A robot's 20 mm output shaft is gripped between a fixed half-boss and this loose half. Heights are from the underside of the flange that carries the fixed half.

- Fixed half: 41 mm outside, top at 25 mm, its flat face on the shaft's axis. A ledge at 4 mm lies below the loose half and must not be touched.
- It has four M4 threads, square to the flat face, 15.5 mm to either side of the axis at heights of 10 and 19.5 mm. They are 8.6 mm deep.
- The grip must hold 30 N m about the shaft at a friction of 0.12.
- It must close on the shaft before the two halves meet.
- Screw heads must stay within 25 mm of the shaft's axis.
- Light, for use on a robot arm; 300 a year.

Holding 30 N m at a friction of 0.12 on a 20 mm shaft takes 30 / (0.12 × 0.020) = 12.5 kN, or 3.1 kN from each M4 screw. So the half is a solid block of aluminium 6061-T6 with about 10 mm of wall, not a thin strap.

It starts as a turned ring, so bore and outside run true. Milling then takes it down to 0.6 mm less than a half. That gap lets the screws squeeze the shaft before the faces meet. The bore is cut at 20.035 mm, because hard anodising closes it by 0.025 mm.

Counterbores of 8.5 mm give the heads flat seats, with 6.5 mm of metal under them. The heads' outer edges reach about 22 mm from the axis. An M4x14 screw then enters the other half by about 7 mm. The foot starts at 5 mm, 1 mm clear of the ledge. The top edge is chamfered.

The model, in CadQuery:

```python
"""Clamp half. It lacks the kerf of a full half, so that its screws squeeze the shaft before the faces meet."""

import cadquery as cq

CLEARANCE = {2.5: 2.9, 3: 3.4, 4: 4.5}
LEAD_IN = 0.5
COAT = 0.025  # what hard anodising adds to a shaft or takes from a bore; threads and dowel holes are plugged
ADAPTER_H = 25
BOSS_D = 41
BOSS_CHAMFER_W = 1.8
BOSS_CHAMFER_H = 2.5
SHAFT_D = 20  # H7, for the robot's output shaft
SHAFT_BORE = SHAFT_D + COAT + 0.01  # in the middle of H7 once it is anodised
KERF, SLIT_Z, SLIT_H = 0.6, 4, 1
CLAMP_SCREW_Y, CLAMP_SCREW_ZS = 15.5, (10, 19.5)
CLAMP_GRIP = 6.5
CLAMP_COUNTERBORE = 8.5
CLAMP_SCREWS = [(side * CLAMP_SCREW_Y, z) for side in (-1, 1) for z in CLAMP_SCREW_ZS]


def boss_top():
    """The upper corners of the clamp boss, from outside to the bore."""
    return [(BOSS_D / 2, ADAPTER_H - BOSS_CHAMFER_H), (BOSS_D / 2 - BOSS_CHAMFER_W, ADAPTER_H),
            (SHAFT_BORE / 2 + LEAD_IN, ADAPTER_H), (SHAFT_BORE / 2, ADAPTER_H - LEAD_IN)]


foot = SLIT_Z + SLIT_H
other_side = (
    cq.Workplane("XY")
    .box(BOSS_D, 2 * BOSS_D, 3 * ADAPTER_H, centered=(False, True, True))
    .translate((-KERF, 0, 0))
)
half = (
    cq.Workplane("XZ")
    .polyline([(SHAFT_BORE / 2, foot), (BOSS_D / 2, foot), *boss_top()])
    .close()
    .revolve(360, (0, 0, 0), (0, 1, 0))
    .cut(other_side)
)
half = (
    half.copyWorkplane(cq.Workplane("ZY", origin=(-BOSS_D / 2, 0, 0)))
    .pushPoints([(z, y) for y, z in CLAMP_SCREWS])
    .cboreHole(CLEARANCE[4], CLAMP_COUNTERBORE, BOSS_D / 2 - KERF - CLAMP_GRIP)
)

result = half
```
